A hand-turned collar keeps the hose connector on a pool cleaner and has to come off for cleaning. From the housing's top face as zero, the housing has an outside thread, 53 x 2 mm with a round profile 1 mm deep, down to -5.5 mm, and is 52 mm across below that. On the face lies a bearing flange, 50 mm across and 1.2 mm thick, to be clamped. A washer and the connector's 48 mm flange follow, up to 3.7 mm; the connector must spin freely with 0.8 mm of end play. Above its flange the connector is 45.4 mm across, and the hose cuff comes down to 22 mm. A pull of 150 N on the hose goes through this part. Wet hands, chlorine, sun; 40,000 a year.

An inside thread would normally need an unscrewing core. In PP with 30° flanks the collar can be stripped off its core like a bottle cap: the 1 mm ridge on a 25.5 mm radius stretches it by 4%. A UV-stabilised grade stands the sun.

Inside there are two steps. The lower one, 1.2 mm above the housing's face, clamps the bearing flange. The upper one, at 4.5 mm, leaves the connector 0.8 mm of play and laps over its flange by 0.85 mm all round, so 150 N spreads over 126 mm² at 1.2 MPa. The opening above is 46 mm and clears the connector.

The collar is 18 mm high and ends well below the hose cuff. Twenty-four beads round its lower edge give wet fingers a grip, and the mould parts through their middle.

The model, in build123d:

```python
"""Swivel collar. Z runs up its axis; the housing's top face, the brief's zero, is at Z = 429.5."""

import functools
import math
from build123d import *

HOUSING_TOP = 429.5
COLLAR_LOW, COLLAR_TOP, COLLAR_R, COLLAR_TOP_R = 424, 442, 28.5, 25
BEADS, BEAD_R, BEAD_RING_R = 24, 1.1, 27.9
THREAD_D, THREAD_PITCH, THREAD_DEPTH, THREAD_PLAY = 53, 2, 1, 0.1  # the collar screws on with a moulded thread and clamps the bearing's flange
THREAD_ROUND, THREAD_FLANK = 0.35, math.tan(math.radians(30))
BUSH_FLANGE = 1.2
THRUST_R, THRUST, WASHER = 24, 2, 0.5  # suction draws the connector's flange onto a PTFE washer
SWIVEL_END_PLAY = 0.8
HOSE_STOP_R = 22.5


def outline(corners, plane=Plane.XZ):
    with BuildSketch(plane) as sketch:
        Polygon(*(corner[:2] for corner in corners), align=None)
        for u, v, radius in (corner for corner in corners if len(corner) > 2):
            fillet(sketch.vertices().sort_by_distance((u, v, 0))[0], radius)
    return sketch.sketch


THREAD_ROOT_R = THREAD_D / 2 - THREAD_DEPTH


def thread_ridge(envelope, play=0.0):
    """A right-hand ridge with a round crest, within a turned envelope; with play, the groove that it runs in, drawn tight on its lower flank."""
    start, inner = COLLAR_LOW - THREAD_PITCH, THREAD_ROOT_R - 0.1
    apex, middle = THREAD_D / 2 + THREAD_ROUND + 1.5 * play, start + 0.7 * play
    half = (apex - inner) * THREAD_FLANK
    with BuildPart() as part:
        path = Helix(THREAD_PITCH, 5 * THREAD_PITCH, THREAD_D / 2, (0, 0, start), mode=Mode.PRIVATE)
        sweep(outline([(inner, middle - half), (apex, middle, THREAD_ROUND + play / 2), (inner, middle + half)]), path, is_frenet=True)
        revolve(outline(envelope), Axis.Z, mode=Mode.INTERSECT)
    return part.part


BUSH_TOP = HOUSING_TOP + BUSH_FLANGE
THRUST_LOW = BUSH_TOP + WASHER
COLLAR_SHOULDER = THRUST_LOW + THRUST + SWIVEL_END_PLAY
COLLAR_BORE = [(THREAD_D / 2 + 0.2, COLLAR_LOW), (THREAD_ROOT_R + THREAD_PLAY + 0.06, COLLAR_LOW + 0.6),
               (THREAD_ROOT_R + THREAD_PLAY, BUSH_TOP, 0.3), (THRUST_R + 0.4, BUSH_TOP), (THRUST_R + 0.3, COLLAR_SHOULDER, 0.4), (HOSE_STOP_R + 0.6, COLLAR_SHOULDER),
               (HOSE_STOP_R + 0.5, COLLAR_TOP)]


@functools.cache
def make_swivel_collar():
    threaded = [(0, COLLAR_LOW - 0.5), (COLLAR_R, COLLAR_LOW - 0.5), (COLLAR_R, HOUSING_TOP - 0.7), (THREAD_ROOT_R - 0.2, HOUSING_TOP + 0.7), (0, HOUSING_TOP + 0.7)]
    with BuildPart() as part:
        revolve(outline([*COLLAR_BORE, (COLLAR_TOP_R, COLLAR_TOP, 1.5), (COLLAR_TOP_R + 0.2, COLLAR_TOP - 6, 0.6), (COLLAR_R - 0.1, COLLAR_TOP - 9.5, 3),
                         (COLLAR_R, COLLAR_LOW)]), Axis.Z)
        add(thread_ridge(threaded, THREAD_PLAY), mode=Mode.SUBTRACT)
        with Locations((0, 0, COLLAR_LOW)), PolarLocations(BEAD_RING_R, BEADS):
            Sphere(BEAD_R)
    return part.part


result = make_swivel_collar()
```
